Please design the plate that closes the far end of a travelling bridge and stands on its carriage deck. Datum: x = 0 at the box beam's middle, z = 0 on the deck, inner face y = 0.

Fixed to the inner face:
- box beam, M6 at x = ±38, z = 64 and 180
- belt module, M5 at x = -31 and 1, z = 305.5 and 408
- M6 buffer at (50, 225)
- cable trough, M5 at x = 172 and 202, z = 33

Two M5 belt-tension screws pass through at x = -23 and -7, z = 344.8.

A 32 x 9 mm shaft bearing sits at (0, 99) and must float. A 15 mm wheel axle at (0, 17) carries 1.4 kN along x, 10 mm outside the outer face.

Deck: M6 at x = -55, 55, 185, 315; 5 mm dowels at 85 and 250. A 1.5 mm cover laps the edges; its outside runs (-77, 0), (347, 0), (347, 180), (113, 442), (-77, 442). Its five M4 screws enter square to that outline at (347, 108), (230, 311), (56, 442), (-77, 366.9) and (-77, 110.5), all at y = 6. Keep it light. 24 a year.

One 12 mm plate of 6061 can hold every seat, so it is laser-cut, and the seats are then machined from its outer face in one set-up. That keeps the bearing and axle seats true to each other. The laser leaves 1 mm on the foot, which is milled off in the same set-up: a cut edge that leans 0.2 mm over the plate's 12 would tip its top by about 7 mm.

The shaft bearing decides the thickness: 9 mm of ring, 1.5 of float and a 1.5 mm lip. The axle's load acts 16 mm from the plate's middle. Even if its screw clamped nothing, the bore would see about 8 MPa direct plus 62 MPa from tilting.

Where nothing is seated, three pockets 7 mm deep leave a 5 mm web. They take out about 1.4 kg of 5.

The bearing's seat is 32.02 mm wide and 10.5 deep, so the ring can slide as shaft and bridge grow differently. Beam and module screws sink into counterbores and leave the space under the cover free.

The edges stand 1.7 mm inside the cover's outline: its sheet plus 0.2 of play. The cover's M4 threads go into these edges. The foot has four M6 threads and two dowel holes at mid-thickness.

CAD program (CadQuery, mm):

```python
"""Far upright."""

import cadquery as cq

V = cq.Vector
Y = V(0, 1, 0)


def pair(half, middle=0):
    return (middle - half, middle + half)


PITCH = {4: 0.7, 6: 1}
TAP_DRILL = {4: 3.3, 6: 5}
CLEAR = {5: 5.5, 6: 6.6}
COUNTERBORE = {5: (9.5, 5.5), 6: (11, 6.5)}
XB_Z = 1020
XB_GROOVE_Z = 71
MODULE = 2
PINION_TEETH = 24
WHEEL_TEETH = 58
PINION_R, WHEEL_R = MODULE * PINION_TEETH / 2, MODULE * WHEEL_TEETH / 2
RACK_H = 20
DECK_Z = 1150
UP_X = (-77, 347)
UP_H = 442
UP_SLOPE_X = 113
UP_SHOULDER = 180
UP_OUTLINE = [(UP_X[0], 0), (UP_X[1], 0), (UP_X[1], UP_SHOULDER), (UP_SLOPE_X, UP_H), (UP_X[0], UP_H)]
UP_T, COVER_T, COVER_PLAY = 12, 1.5, 0.2
UP_POCKETS = [[(65, 45), (330, 45), (330, 172), (232, 280), (65, 280)],
              [(-58, 200), (35, 200), (35, 280), (-58, 280)],
              [(25, 320), (170, 320), (170, 350), (106, 422), (25, 422)]]
UP_POCKET_H, UP_POCKET_R = 7, 12
UP_FOOT_SCREWS, UP_DOWELS, DOWEL_D = (-55, 55, 185, 315), (85, 250), 5
COVER_SCREWS = [(1, 0.6), (2, 0.5), (3, 0.3), (4, 0.17), (4, 0.75)]  # edge of the outline, share along it
WHEEL_Z = XB_Z + XB_GROOVE_Z + RACK_H - MODULE + WHEEL_R - DECK_Z
SHAFT_Z = WHEEL_Z + WHEEL_R + PINION_R
SHAFT_D = 15
BEARING = {"6002": (15, 20.4, 32, 9)}  # bore, inner ring, outside, width
RING_SLIP, RING_FLOAT = 0.02, 1.5  # the cross shaft's far bearing slides in its seat, by so much either way
BEAM_W = 90
BEAM_H = 130
BEAM_Z = 122
BEAM_BOSS = 14
BEAM_PORTS = [(x, z) for x in pair(BEAM_W / 2 - BEAM_BOSS / 2) for z in pair(BEAM_H / 2 - BEAM_BOSS / 2)]
Y_BUFFER = (50, 225)
MOD_X = -15
MOD_Z = 300
MOD_BOSS = 11
MOD_PORTS = [(x, z) for x in pair(16) for z in (MOD_BOSS / 2, 108)]
PULLEY_Z = 40
PULLEY_D = 46.6
IDLER_D = 37
IDLER_Z = PULLEY_Z + (PULLEY_D - IDLER_D) / 2
TENSION_SCREWS = pair(8)
YT_Z = 15
YT_WALL = 28
YT_SCREWS = (172, 202)

FACE = cq.Plane.named("XZ", (0, UP_T, 0))  # the outer face, pointing into the plate
FOOT = cq.Plane.named("XY", (0, UP_T / 2, 0))


def drilled(part, plane, spots, d, depth):
    return part.copyWorkplane(cq.Workplane(plane)).pushPoints(spots).circle(d / 2).cutBlind(depth)


def tapped(part, plane, spots, size, depth):
    """A blind thread; the tap drill goes three pitches further."""
    part = drilled(part, plane, spots, size, depth)
    return drilled(part, plane, spots, TAP_DRILL[size], depth + 3 * PITCH[size])


def counterbored(part, plane, spots, size, depth):
    part = drilled(part, plane, spots, CLEAR[size], depth)
    return drilled(part, plane, spots, *COUNTERBORE[size])


def seat(part, z, d, depth, lead=0.5):
    """A bore with a lead-in."""
    part = drilled(part, FACE, [(0, z)], d, depth)
    cone = cq.Solid.makeCone(d / 2 + lead, d / 2, lead, V(0, UP_T, z), V(0, -1, 0))
    return part.cut(cq.Workplane(obj=cone))


def cover_screws(gap=0):
    """Spots on the upright's outline, moved in by gap, and the way out of each."""
    spots = []
    for edge, share in COVER_SCREWS:
        a, b = (V(x, 0, z) for x, z in (UP_OUTLINE[edge], UP_OUTLINE[(edge + 1) % len(UP_OUTLINE)]))
        out = Y.cross(b - a).normalized()
        spots.append((a + (b - a) * share - out * gap, out))
    return spots


def make_far_upright():
    """The inner face lies at y = 0; gears, cables and board sit on the other, under the cover."""
    edge = COVER_T + COVER_PLAY

    # the cover's edge runs round all sides but the foot
    corners = [(x, z if z else -edge) for x, z in UP_OUTLINE]
    plate = (
        cq.Workplane(FACE)
        .polyline(corners).close()
        .offset2D(-edge, "intersection")
        .extrude(UP_T)
        .edges("|Y").fillet(2)
    )
    for pocket in UP_POCKETS:
        plate = plate.cut(
            cq.Workplane(FACE).polyline(pocket).close().extrude(UP_POCKET_H).edges("|Y").fillet(UP_POCKET_R)
        )

    plate = counterbored(plate, FACE, [(x, BEAM_Z + z) for x, z in BEAM_PORTS], 6, UP_T)
    plate = counterbored(plate, FACE, [(MOD_X + x, MOD_Z + z) for x, z in MOD_PORTS], 5, UP_T)

    _, _, outside, width = BEARING["6002"]
    plate = seat(plate, SHAFT_Z, outside + RING_SLIP, width + RING_FLOAT)
    plate = drilled(plate, FACE, [(0, SHAFT_Z)], 26, UP_T)
    plate = seat(plate, WHEEL_Z, SHAFT_D, UP_T)
    plate = drilled(plate, FACE, [Y_BUFFER], 6, UP_T)
    plate = drilled(plate, FACE, [(x, YT_Z + YT_WALL - 10) for x in YT_SCREWS], 5, UP_T)

    plate = tapped(plate, FOOT, [(x, 0) for x in UP_FOOT_SCREWS], 6, 16)
    plate = drilled(plate, FOOT, [(x, 0) for x in UP_DOWELS], DOWEL_D, 13)
    for spot, out in cover_screws(edge):
        plane = cq.Plane(origin=spot + Y * (UP_T / 2), xDir=Y, normal=out * -1)
        plate = tapped(plate, plane, [(0, 0)], 4, 10)

    return drilled(plate, FACE, [(MOD_X + x, MOD_Z + IDLER_Z) for x in TENSION_SCREWS], CLEAR[5], UP_T)


result = make_far_upright()
```
